Between the drone's body and its right wing, the two thin plastic skins need support against buckling. Design what goes between them; 150 a year.

Datum: x right and y forward from the nose, z up from the ground on which the drone stands, in mm. The skins are up to 60 apart, and their inner surfaces are given. Room: x 200 to 343, behind a frame at y -186 and ahead of a tube at y -435.

Through this space pass, from (x 204) to (x 343):
- a 22 diameter wing socket tube, y -233 to -283, z 273; from x 337 outward a boss of 25.4 diameter surrounds it
- three cable runs at z 257: y -267 to -311, -300 to -334 and -333 to -362. The thickest has two 3.4 leads and a 3 cable
- one 2.5 cable, y -203 to -240, z 256 to 266

Tube and cables are laid in from above before the upper skin goes on. Every gram counts.

Rigid foam supports both skins at little weight, and can be routed from a slab to their exact curves, one face per set-up. A solid block would waste weight and leave no way for the cables. I cut seven cells straight through it, and eight webs remain, each 3 mm thick. They run outward, the way the cables go, and leave roughly 20 to 35 mm of skin unsupported between them.

Only the two end ribs, about 3.5 mm thick, cross the cables' path. They are notched from above: 26.6 mm wide for the socket tube with its boss, 16 mm for each of the three cable runs and 12.4 mm for the thin cable. So everything drops in while the upper skin is off.

The cells' corners have a 6.2 mm radius, which a 12 mm cutter can follow. The outer faces stand 0.1 mm back from the skins, for the glue.

The part in build123d (millimetres):

```python
"""Right stub core."""

import functools
import math
from build123d import *

SKIN = 0.7
BOND = 0.1
INSIDE = SKIN + BOND
SWEEP = math.tan(math.radians(23))
NOSE_ROUND, NOSE_POINT, LEAD_BACK = 15, 0.12, 4
CREASE_X, NOTCH_X, ROOT_X, KINK_X, END_X = 99, 193, 395, 985, 1318
TIP_Z = 221
STATIONS = {0: (235, -660, 236, 108, 68), CREASE_X: (249, -631, 240, 92, 70), NOTCH_X: (258, -506, 240, 44, 17),
            ROOT_X: (263, -508, 238, 38, 11), KINK_X: (269, -663, 263, 22, 9), END_X: (TIP_Z, -732, TIP_Z, 9, 9)}
HUMP = ((1.5, 3.4, 3.0), (1.6, 3.6, 3.0))
FOIL = ((3.3, 2.2, 1.5), (3.8, 1.8, 2.6))
KINK_FOIL = ((3.3, 2.0, 0.3), (3.8, 3.6, 5.5))
TIP_FOIL = ((3.1, 2.5, 2.6), (3.1, 2.5, 2.6))
SHAPES = {0: HUMP, CREASE_X: HUMP, NOTCH_X: FOIL, ROOT_X: FOIL, KINK_X: KINK_FOIL, END_X: TIP_FOIL}
BLEND = tuple(NOTCH_X + 4.5 * k for k in range(-2, 3))
STUB, INNER, OUTER = (BLEND[-1], ROOT_X), (ROOT_X, KINK_X), (KINK_X, END_X)
SEAM_ANGLE = 19.5
SEAM = Location((ROOT_X, STATIONS[ROOT_X][1], 0), (0, 0, -SEAM_ANGLE))
SPAR_B = 195
SPAR_Z = 273
SPAR_D = 20
SPAR_OUT = 560
SOCKET_D = 22
LEAD_Z = 261
OUTER_SPAR_D, OUTER_SPAR = 10, ((KINK_X - 4, -480, 276), (END_X - 4, -597, TIP_Z + 0.5))
WEB_T, CELL_R, NOTCH_W, CORE_CHORD = 3, 6.2, 12.4, (0.025, 0.99)
STUB_CORE, INNER_CORE, OUTER_CORE = (204, 342.8), (24.2, KINK_X - 26), (KINK_X + 24, END_X - 42)  # x of the ends; the inner core starts along the spar
STUB_WEBS = [(-188.4, -226.4), (-190, -228), (-217, -265), (-251, -300), (-284, -323), (-317, -346), (-350, -378), (-383, -404), (-415, -430), (-416.6, -431.6)]
INNER_WEBS = [(u, u) for u in (0.5, 3, 19, 31.5, 44, 56.5, 69, 81.5, 94, 97)]
OUTER_WEBS = [(0.5, 0.5), (3, 3.5), (17, 13), (36, 30), (55, 47), (73, 57), (73.7, 58)]
ELEVON_X = 1006
HINGE_INNER, HINGE_OUTER = Vector(ELEVON_X, -649.5, 259.6), Vector(END_X + 2.5, -683.3, TIP_Z - 0.3)
DROOP = math.degrees(math.atan2(HINGE_INNER.Z - HINGE_OUTER.Z, HINGE_OUTER.X - HINGE_INNER.X))
HINGE_L = (HINGE_OUTER - HINGE_INNER).length
HINGE_SWEEP = math.degrees(math.asin((HINGE_INNER.Y - HINGE_OUTER.Y) / HINGE_L))
TIP = Location(HINGE_OUTER, (0, DROOP, 0))
SKEW = Rot(0, 0, -HINGE_SWEEP)
HINGE = TIP * SKEW
SPIGOT_Q = 54
RIB_HOLE = (-364, 257)


def mix(a, b, s):
    return a + (b - a) * s


def between(x):
    """Leading edge, trailing edge, and the weights of the upper and the lower curve, between two stations."""
    xs = list(STATIONS)
    k = min(sum(x > v for v in xs[1:]), len(xs) - 2)
    a, b = xs[k], xs[k + 1]
    s = swell = (x - a) / (b - a)
    lead = -SWEEP * x - LEAD_BACK
    if k == 0:
        s = (math.hypot(x, NOSE_ROUND) - NOSE_ROUND) / (math.hypot(b, NOSE_ROUND) - NOSE_ROUND)
        lead, swell = (-SWEEP * b - LEAD_BACK) * s, s * mix(0.6, 1, s)
    elif k == 1:
        swell = s * mix(1.7, 1, s)
    weights = [mix(STATIONS[a][3 + i] * p, STATIONS[b][3 + i] * q, swell) for i in (0, 1) for p, q in zip(SHAPES[a][i], SHAPES[b][i])]
    return [lead, *(mix(p, q, s) for p, q in zip(STATIONS[a][:3], STATIONS[b][:3])), *weights]


@functools.cache
def station(x):
    """The section at x. The body's flank runs out into the wing in a blend."""
    x = abs(x)
    row = between(x)
    if BLEND[0] < x < BLEND[-1]:
        s = (x - BLEND[0]) / (BLEND[-1] - BLEND[0])
        row = [mix(mix(a, b, s), mix(b, c, s), s) for a, b, c in zip(between(BLEND[0]), between(NOTCH_X), between(BLEND[-1]))]
    return *row[:4], (row[4:7], row[7:])


def foil(x, t, side, depth=0.0):
    """(y, z) at a depth under the upper (side 1) or lower (-1) surface; t is 0 at the leading and 1 at the trailing edge."""
    y0, z0, y1, z1, curves = station(x)
    a, b, c = curves[side < 0]

    def inside(t):
        u = t * mix(NOSE_POINT, 1, t)
        return mix(y0, y1, u), mix(z0, z1, u) + side * t * (1 - u) * (a * (1 - u) ** 2 + 2 * b * u * (1 - u) + c * u * u)

    (y, z), (ya, za), (yb, zb) = inside(t), inside(t - 1e-4), inside(t + 1e-4)
    return y, z + side * (SKIN - depth) * math.hypot(1, (zb - za) / (yb - ya))


def curve(x, side, depth, first=0.0, last=1.0):
    return [Vector(x, *foil(x, mix(first, last, k / 24), side, depth)) for k in range(25)]


def closed(*runs):
    """A closed wire: each run of points is a spline, and straight lines join the runs."""
    edges = []
    for run, following in zip(runs, runs[1:] + runs[:1]):
        if len(run) > 1:
            edges.append(Edge.make_spline(run, parameters=list(range(len(run)))))
        edges.append(Edge.make_line(run[-1], following[0]))
    return Wire(edges)


def lofted(section, panels):
    """One solid through section(x), smooth within each panel and creased between panels."""
    parts = [Solid.make_loft([section(x) for x in xs], ruled=len(xs) == 2) for xs in panels]
    walls = [xs[0] for xs in panels[1:]]
    faces = [f for p in parts for f in p.faces() if not any(all(abs(v.X - x) < 1e-3 for v in f.vertices()) for x in walls)]
    return Solid(Shell(faces)).fix()


@functools.cache
def room(depth, *panels, first=0.1, last=0.94):
    """What lies deeper than depth between the skins."""
    return lofted(lambda x: closed(curve(x, 1, depth, first, last), curve(x, -1, depth, first, last)[::-1]), panels)


def contour(corners, inset=0.0):
    """A face through corners (x, y) or (x, y, radius), drawn in by inset."""
    if sum(a[0] * b[1] - a[1] * b[0] for a, b in zip(corners, [*corners[1:], corners[0]])) < 0:
        corners = corners[::-1]
    points, runs = [Vector(*c[:2]) for c in corners], []
    for k, corner in enumerate(corners):
        a, b = (points[k] - points[k - 1]).normalized(), (points[(k + 1) % len(points)] - points[k]).normalized()
        turn, radius = math.atan2(a.cross(b).Z, a.dot(b)), (*corner, 0)[2]
        inward = Vector(0, 0, 1).cross(a + b).normalized()
        p, reach = points[k] + inward * (inset / math.cos(turn / 2)), radius * abs(math.tan(turn / 2))
        runs.append([p - a * reach, p + inward * math.copysign(radius / math.cos(turn / 2) - radius, turn), p + b * reach] if reach > 1e-3 else [p])
    edges = []
    for run, following in zip(runs, runs[1:] + runs[:1]):
        edges += [Edge.make_three_point_arc(*run)] if len(run) > 1 else []
        edges += [Edge.make_line(run[-1], following[0])] if (run[-1] - following[0]).length > 1e-5 else []
    return Face(Wire(edges))


def place(location, *point):
    return (location * Pos(*point)).position


def block(x0, x1, y0, y1, z0, z1, at=Location()):
    return at * Solid.make_box(abs(x1 - x0), abs(y1 - y0), abs(z1 - z0), Plane((min(x0, x1), min(y0, y1), min(z0, z1))))


def flat(*solids):
    return [s for item in solids for s in (item if isinstance(item, list) else [item])]


def cut(*solids):
    for solid in flat(*solids):
        add(solid, mode=Mode.SUBTRACT)


def upright(face, mode):
    """Cuts or trims the piece in hand straight up through a plan."""
    extrude(face, amount=400, dir=(0, 0, 1), mode=mode)


def chord_line(panel, per_cent, ends):
    """A line in plan that lies so many per cent of the chord back at each end of a panel, from one x to another."""
    a, b = (Vector(x, mix(station(x)[0], station(x)[2], u / 100)) for x, u in zip(panel, per_cent))
    return [mix(a, b, (x - a.X) / (b.X - a.X)) for x in ends]


def inner_line(per_cent):
    """Such a line in the wing's inner panel, from one end of the core there to the other."""
    a, b = chord_line(INNER, per_cent, (ROOT_X, INNER_CORE[1]))
    start, end = (place(SEAM.inverse(), *p).X for p in (a, b))
    return [mix(a, b, (INNER_CORE[0] - start) / (end - start)), b]


def at_x(a, b, x):
    return mix(Vector(a), Vector(b), (x - Vector(a).X) / (Vector(b).X - Vector(a).X))


def spar_line(ends):
    return [at_x(place(SEAM, 0, SPAR_B, SPAR_Z), place(SEAM, SPAR_OUT, SPAR_B, SPAR_Z), x) for x in ends]


KINK_LEAD = (KINK_X, -543, 268)
INNER_LEAD = [p + (0, 0, z) for p, z in zip(inner_line((53, 50)), (LEAD_Z, KINK_LEAD[2]))]
OUTER_LEAD = [at_x(KINK_LEAD, place(HINGE, -40, SPIGOT_Q, 0), x) for x in OUTER_CORE]
STUB_LEADS = [[Vector(x, (a + b) / 2, RIB_HOLE[1]) for x, a, b in zip(STUB_CORE, *STUB_WEBS[k:k + 2])] for k in (3, 4, 5)]
GNSS_LEAD = [Vector(x, y, z) for x, y, z in zip(STUB_CORE, (-203, -240), (256, 266))]
CORES = {"stub": (STUB, [[Vector(x, y) for x, y in zip(STUB_CORE, ys)] for ys in STUB_WEBS], 1,
                  [(spar_line(STUB_CORE), SOCKET_D + 4.6, SOCKET_D / 2 + 2.3), (GNSS_LEAD, NOTCH_W, 3), *((line, 16, 10) for line in STUB_LEADS)]),
         "inner": (INNER, [inner_line(web) for web in INNER_WEBS], 3,
                   [(spar_line((place(SEAM, INNER_CORE[0], SPAR_B, 0).X, INNER_CORE[1])), SPAR_D + 1, SPAR_D / 2 + 0.5), (INNER_LEAD, NOTCH_W, 2)]),
         "outer": (OUTER, [chord_line(OUTER, web, OUTER_CORE) for web in OUTER_WEBS], 2,
                   [([at_x(*OUTER_SPAR, x) for x in OUTER_CORE], NOTCH_W, OUTER_SPAR_D / 2 + 1.5), (OUTER_LEAD, NOTCH_W, 2.5)])}


def core_plan(name):
    """The outline of a core, its cells, and its notches as (place of the floor, width)."""
    _, lines, bays, runs = CORES[name]

    def crossings(a, b):
        rim = (b - a).normalized() * (WEB_T * 2 / 3)
        return [mix(a + rim, b - rim, k / bays) for k in range(bays + 1)]
    grid = [crossings(*web) for web in lines[1:-1]]
    cells = [contour([(p.X, p.Y, CELL_R) for p in (front[k], front[k + 1], rear[k + 1], rear[k])], WEB_T / 2)
             for front, rear in zip(grid, grid[1:]) for k in range(bays)]
    notches = [(Location(p - (0, 0, depth), (0, 0, math.degrees(math.atan2((b - a).Y, (b - a).X)))), width)
               for (a, b), width, depth in runs for p in crossings(a, b)]
    return contour([(p.X, p.Y) for p in (*lines[0], *lines[-1][::-1])]), cells, notches


@functools.cache
def core(name):
    outline, cells, notches = core_plan(name)
    with BuildPart() as piece:
        add(room(INSIDE, CORES[name][0], first=CORE_CHORD[0], last=CORE_CHORD[1]))
        upright(outline, Mode.INTERSECT)
        upright(Sketch(cells), Mode.SUBTRACT)
        cut([block(-NOTCH_W, NOTCH_W, -width / 2, width / 2, 0, 60, at) for at, width in notches])
    return piece.part


result = core('stub')
```
